The cap closes a rover wheel's hub and brings it the motor's torque. The datum is the hub drum's outer end, outward positive.

- The drum's bore is 77.96 mm and its outside 87.9 mm. Four M5 screws come in radially through its wall at -8 mm, with their tips 31.6 mm from the axis.
- Eight drive pins, 8 mm in diameter and 12 mm long, stand on the cap's inner side on a 25 mm radius. Their feet are at 7 mm. Each has an M5 thread in its foot, and an M5 x 12 cap screw holds it from outside.
- A coupling flange of 59 mm diameter reaches out to 4 mm and must run free.
- Nothing may reach deeper than -20 mm.
- Torque is 30 N m when the wheel is blocked. Sand and stones strike the outside.
- Four a year.

I turn the cap from 6061-T6 bar, the cup first and then the outside.

A spigot of 77.92 mm enters the drum by 16 mm, with 0.04 mm of play, so it centres the pins. The cup's bore is 63 mm. That clears the coupling flange by 2 mm all round and leaves 7.5 mm of wall for the radial threads. Each of those four screws carries 30 / (0.039 x 4) = 192 N, and each pin 30 / (0.025 x 8) = 150 N.

The floor is 9 mm thick. Counterbores 6 mm deep sink the screw heads out of the stones' way and leave 3 mm under them, so 9 mm of each 12 mm screw reaches into its pin. Outside the drum the cap is 84 mm in diameter. A central nose of 22 mm has a counterbored M5 hole, shut by a screw.

The part in CadQuery (millimetres):

```python
"""Hub cap. Closes the drum and brings it the torque. A screw shuts the hole in the nose.

z = 0 is the spigot's inner end, 16 mm inside the drum's outer end, and z runs outward.
DRUM_END and the names that end in _AT are distances from the rover's middle plane.
"""

import cadquery as cq

CLEAR = {3: 3.4, 4: 4.5, 5: 5.5}  # clearance holes
EDGE = 0.5  # lead-in chamfers
WHEEL_GRIP = 0.04  # the drum's bore is this much under the outside of the bearings that it grips; the cap's spigot is 0.04 smaller still
WHEEL_BEARING = (60, 78, 10)
DRUM_END = 463
CAP_AT, CAP_FACE_AT, CAP_D = 447, 479, 84
CAP_T, CAP_BORE, CAP_SPIGOT_D = 9, 63, WHEEL_BEARING[1] - WHEEL_GRIP - 0.04
NOSE_D, NOSE_L = 22, 18
CAP_SCREWS, CAP_SCREW_R, CAP_COUNTERBORE = 8, 25, (10, 6)
RADIAL_SCREWS, RADIAL_SCREW_AT = 4, 455

spigot, shoulder, face = CAP_SPIGOT_D, DRUM_END - CAP_AT, CAP_FACE_AT - CAP_AT
floor, end = face - CAP_T, face + NOSE_L

# half section, with its chamfers
cap = (
    cq.Workplane("XZ")
    .polyline([
        (CAP_BORE / 2 + EDGE, 0),
        (spigot / 2 - EDGE, 0),
        (spigot / 2, EDGE),
        (spigot / 2, shoulder),
        (CAP_D / 2, shoulder),
        (CAP_D / 2, face - 1),
        (CAP_D / 2 - 1, face),
        (NOSE_D / 2, face),
        (NOSE_D / 2, end - 1),
        (NOSE_D / 2 - 1, end),
        (0, end),
        (0, floor),
        (CAP_BORE / 2, floor),
        (CAP_BORE / 2, EDGE),
    ])
    .close()
    .revolve(360, (0, 0), (0, 1))
)

cap = (
    cap.copyWorkplane(cq.Workplane("XY", origin=(0, 0, face)))
    .polarArray(CAP_SCREW_R, 0, 360, CAP_SCREWS)
    .cboreHole(CLEAR[5], *CAP_COUNTERBORE)
)
cap = (
    cap.copyWorkplane(cq.Workplane("XY", origin=(0, 0, end)))
    .pushPoints([(0, 0)])
    .cboreHole(5, *CAP_COUNTERBORE)
)

radial_hole = (
    cq.Workplane("YZ", origin=(spigot / 2, 0, RADIAL_SCREW_AT - CAP_AT))
    .circle(2.5)
    .extrude(-10)
)
for k in range(RADIAL_SCREWS):
    cap = cap.cut(radial_hole.rotate((0, 0, 0), (0, 0, 1), 360 / RADIAL_SCREWS * k))

result = cap
```
